The lower housing of a bench-top culture station covers a cooling unit and carries about 64 N on top, through a 146 mm square foot that a 110 mm O-ring seals to it; 160 are needed a year, and broth may be spilt on it. With x from the station's middle, y back from its front and z up from the bench, it is 220 mm wide, rests under a 4 mm floor plate at z 41.5 with M3 threads at x ±89, y 60 and 190, and has its top at z 196. It ends at two planes that lean back 8°: a display frame through y 10 at z 40, and a light strip whose face lies 5 mm ahead of a plane through y 224 at z 40. A 66 mm pedestal and four M4 screws on a 68 mm square pass its top round x 0, y 123, and a finned sink between z 132 and 186 blows about 100 W of warm air toward both sides.

One wrapped sheet makes both sides and the top without a seam where broth could enter. It is 1.5 mm DC01, laser cut and rolled at four corners to a 14 mm outside radius, with lips turned under the floor plate for the M3 screws. The rear end stays open, so the sink slides in from behind. The ends are cut to the 8° planes, with 0.3 mm left to the light strip. Left bare, both ends would let in broth from the top: through that 0.3 mm gap, and at the display frame, where the sheet butts and the frame's spigot, 8 mm deep inside it, has 0.3 mm of play. So a 3 mm bead of clear neutral-cure silicone closes both joints, across the top and down both sides. It is laid once the shell and the display frame are both screwed down, and cut and laid anew when either comes off.

Warm air leaves through 84 slots a side, each 17 x 3 mm, in twelve staggered rows from z 112 to 178, beside the sink's open ends. They give about 84 × 49 = 4100 mm² a side.

The vessel stands on a 146 mm square base, 35 mm from each side wall. Half of 64 N at that distance gives 32 × 35 / 146 = 8 N mm/mm, or 21 MPa, so the top needs no rib. The pedestal's hole is 74 mm, which keeps the cold metal off the steel. An earth stud sits in the top, with the powder coat masked round it.

The model, in FreeCAD:

```python
"""Base shell."""

import math
import FreeCAD as App
import Part
from FreeCAD import Vector

LEAN = 8  # every front leans back by this angle
SHEET = 1.5
CLEAR = {3: 3.4, 4: 4.5, 5: 5.5, 8: 9, 12: 13.5}  # clearance holes
TOWER_W, TOWER_DEPTH, TOWER_R, LIP_X = 220, 515, 14, 82
UNDER_Z = 40
DECK_Z = 196
BEZEL_T = 10
PANEL_Y = 224
GUIDE_T = 5
LIP_SCREW_X, LIP_SCREW_Y = 89, {"shell": (60, 190), "sleeve": (260, 380), "hood": (495,)}
SHELL_VENT = dict(rows=12, lengths=(17,) * 7, width=3, step=24, rise=6, y=44, z=178)
DECK_BOND_AT = (-55, 192)
VESSEL_Y = 123
PEDESTAL_D = 66
CUP_SCREW_PITCH = 68
COS, TAN = (f(math.radians(LEAN)) for f in (math.cos, math.tan))
SIDES = (-1, 1)


def leaning(y, z):
    """The point at height z on a front that stands at y on the underside."""
    return Vector(-TOWER_W, y + (z - UNDER_Z) * TAN, z)


def grid(a, b, at=(0, 0)):
    return [(at[0] + i * a / 2, at[1] + j * b / 2) for i in SIDES for j in SIDES]


def both(xs):
    return [s * x for s in SIDES for x in xs]


def about(centres, offsets):
    return [(u + a, v + b) for u, v in centres for a, b in offsets]


def along_x(wire):
    """The outline, drawn at x = -TOWER_W, as a solid right across the tower."""
    return Part.Face(wire).extrude(Vector(2 * TOWER_W, 0, 0))


def slot(y, z, length, width):
    r = width / 2
    a = length / 2 - r
    x = -TOWER_W
    p1, p2 = Vector(x, y - a, z - r), Vector(x, y + a, z - r)
    p3, p4 = Vector(x, y + a, z + r), Vector(x, y - a, z + r)
    return along_x(Part.Wire([
        Part.LineSegment(p1, p2).toShape(),
        Part.Arc(p2, Vector(x, y + a + r, z), p3).toShape(),
        Part.LineSegment(p3, p4).toShape(),
        Part.Arc(p4, Vector(x, y - a - r, z), p1).toShape(),
    ]))


def slot_field(rows, lengths, width, step, rise, y, z):
    """Staggered vent slots through the side walls."""
    return [
        slot(y + lengths[0] / 2 + (k + row % 2 / 2) * step - row * rise * TAN, z - row * rise, length, width)
        for k, length in enumerate(lengths)
        for row in range(rows)
    ]


def bore(points, d, start, end):
    """Upright cylinders for round holes."""
    return [Part.makeCylinder(d / 2, end - start, Vector(x, y, start)) for x, y in points]


def rounded_box(x, y0, y1, z0, z1, r):
    """A box from -x to x, with its edges along y rounded."""
    box = Part.makeBox(2 * x, y1 - y0, z1 - z0, Vector(-x, y0, z0))
    return box.makeFillet(r, [e for e in box.Edges if e.BoundBox.YLength > 1])


def wrap(top, screws, y0=0, y1=TOWER_DEPTH):
    """A cover rolled round the tower from lip to lip, with its screw holes."""
    x = TOWER_W / 2
    outside = rounded_box(x, y0, y1, UNDER_Z, top, TOWER_R)
    inside = rounded_box(x - SHEET, y0 - 1, y1 + 1, UNDER_Z + SHEET, top - SHEET, TOWER_R - SHEET)
    gap = Part.makeBox(2 * LIP_X, y1 - y0 + 2, SHEET + 2, Vector(-LIP_X, y0 - 1, UNDER_Z - 1))
    holes = bore([(x, y) for x in both([LIP_SCREW_X]) for y in LIP_SCREW_Y[screws]], CLEAR[3], UNDER_Z - 1, UNDER_Z + SHEET + 1)
    return outside.cut(inside).cut(gap).cut(holes)


CUP_SCREWS = grid(CUP_SCREW_PITCH, CUP_SCREW_PITCH)

# both cut ends are sealed with silicone once fitted
front_y = BEZEL_T
back_y = PANEL_Y - (GUIDE_T + 0.3) / COS
low, high = UNDER_Z - 10, DECK_Z + 10
between = along_x(Part.makePolygon([
    leaning(front_y, low),
    leaning(back_y, low),
    leaning(back_y, high),
    leaning(front_y, high),
    leaning(front_y, low),
]))

shell = wrap(DECK_Z, "shell").common(between)
shell = shell.cut(slot_field(**SHELL_VENT))

deck = (DECK_Z - SHEET - 1, DECK_Z + 1)
holes = bore([(0, VESSEL_Y)], PEDESTAL_D + 8, *deck)
holes += bore(about([(0, VESSEL_Y)], CUP_SCREWS), CLEAR[4], *deck)
holes += bore([DECK_BOND_AT], 4, *deck)
shell = shell.cut(holes)

result = shell
Part.show(result)
```
